- Carries eight arc magnets round a pump's fixed shell and turns them with the motor shaft.
- Datum: shaft axis and the front face of the motor bearing's inner ring; distances run forward.
- Shaft: 12 mm across up to 23 mm, then M8 to 35 mm. Key 4 mm wide, standing 1.5 mm proud, from 5 to 21 mm. The nut is 8 mm high with a 17.9 mm flange.
- Magnets: 82 mm outside, 64 mm inside, from 63 to 108 mm. Their flux needs a return path.
- Shell: up to 61.4 mm across, down to 48 mm, with a 16 mm nose down to 39 mm.
- Housing: 110 mm inside; back wall at 29.5 mm with a 36 mm tunnel through it, ending in a face at 4 mm with a 22.6 mm hole.
- A V-ring for a 21 mm shaft, 6 mm long, runs against that face.
- 0.82 N m, 2,900 rpm. Must come off for service.
- 6,000 a year.

The magnets need iron behind them, and turning this shape from 90 mm bar would cut most of the bar away. So the cup is a sand casting in iron. Magnet seat and shaft bore are then turned in one chucking, so that the magnets run true.

The rim is 89 mm across and leaves 3.4 mm of iron behind the magnets. Their seat is 82.2 mm, with 0.1 mm for cement, and ends in a shoulder that sets their depth.

The hub is 26 mm long. This is 3 mm more than the plain part of the shaft, so the nut clamps the hub against the bearing ring and never bottoms on the shaft. A 20 mm recess sinks the nut below the cup's floor, clear of the shell's nose.

The hub steps down from 28 to 21 mm for the V-ring. Two M5 holes in the 7 mm floor take a puller or a holding tool.

CAD program (build123d, mm):

```python
"""Magnet cup. The shaft's nut clamps its hub against the front bearing's inner ring.

Here z = 0 is the cup's mouth, and z runs back to the bearing face at z = 108: the brief's distances are 108 - z.
A size named ..._X is a station along the pump, counted toward the motor: the mouth is at 99, the bearing face at 207.
"""

from build123d import *

M5 = 5
MAGNET_X = 99
MAGNET_L = 45
DRIVE_OD = 82
CUP_D, CUP_FLOOR_X, CUP_FLOOR_T, NUT_SEAT_X, CUP_HUB_D, SPOT_D, CEMENT = 89, 168, 7, 181, 28, 20, 0.1
NOSE_D = 21
V_RING_L = 6
LIP_T = 4
KEY_W = 4
KEYWAY = 1.8
FRONT_BEARING_X = 207
SHAFT_END_D = 12
UP = (Align.CENTER, Align.CENTER, Align.MIN)
CUT = Mode.SUBTRACT
PULLER_PLACES = [Pos(Z=CUP_FLOOR_X - MAGNET_X) * p for p in PolarLocations(20, 2, 90)]


def outline(*corners):
    """A face through corners (x, y), or (x, y, fillet radius)."""
    with BuildSketch() as sketch:
        with BuildLine():
            Polyline([c[:2] for c in corners], close=True)
        make_face()
        for x, y, radius in (c for c in corners if len(c) == 3):
            fillet(sketch.vertices().sort_by_distance((x, y, 0))[0], radius)
    return sketch.sketch


def turned(*corners):
    """A body about z, from its half section (r, z)."""
    with BuildPart() as body:
        revolve(Plane.XZ * outline(*corners), Axis.Z)
    return body.part


def cup_section(stock=0):
    """From the mouth, round the outside and back along the inside; with stock, as cast."""
    floor, nut, end = CUP_FLOOR_X - MAGNET_X, NUT_SEAT_X - MAGNET_X, FRONT_BEARING_X - MAGNET_X
    rim, seat, back, step = CUP_D / 2 + stock, DRIVE_OD / 2 + CEMENT, floor + CUP_FLOOR_T, end - LIP_T - V_RING_L
    outside = [(rim + stock / 2, -stock), (rim, MAGNET_L + 10 - stock), (27, back, 4), (CUP_HUB_D / 2 + 0.7, back, 2.5)]
    inside = [(24, floor, 3), (seat - 3, MAGNET_L + 8)]
    if stock:
        return outside + [(CUP_HUB_D / 2 - 0.4, end + stock), (0, end + stock), (0, floor), *inside, (seat - 3 + 1.3, -stock)]
    hub = [(CUP_HUB_D / 2, step), (NOSE_D / 2, step), (NOSE_D / 2, end), (0, end), (0, nut), (SPOT_D / 2, nut), (SPOT_D / 2, floor)]
    return outside + hub + inside + [(seat - 2.8, MAGNET_L), (seat, MAGNET_L), (seat, 0)]


with BuildPart() as cup:
    add(turned(*cup_section()))
    Hole(SHAFT_END_D / 2)
    Box(SHAFT_END_D / 2 + KEYWAY, KEY_W, FRONT_BEARING_X, align=(Align.MIN, Align.CENTER, Align.MIN), mode=CUT)
    with Locations(PULLER_PLACES):  # for a holding tool or a puller
        Cylinder(M5 / 2, CUP_FLOOR_T, align=UP, mode=CUT)

result = cup.part
```
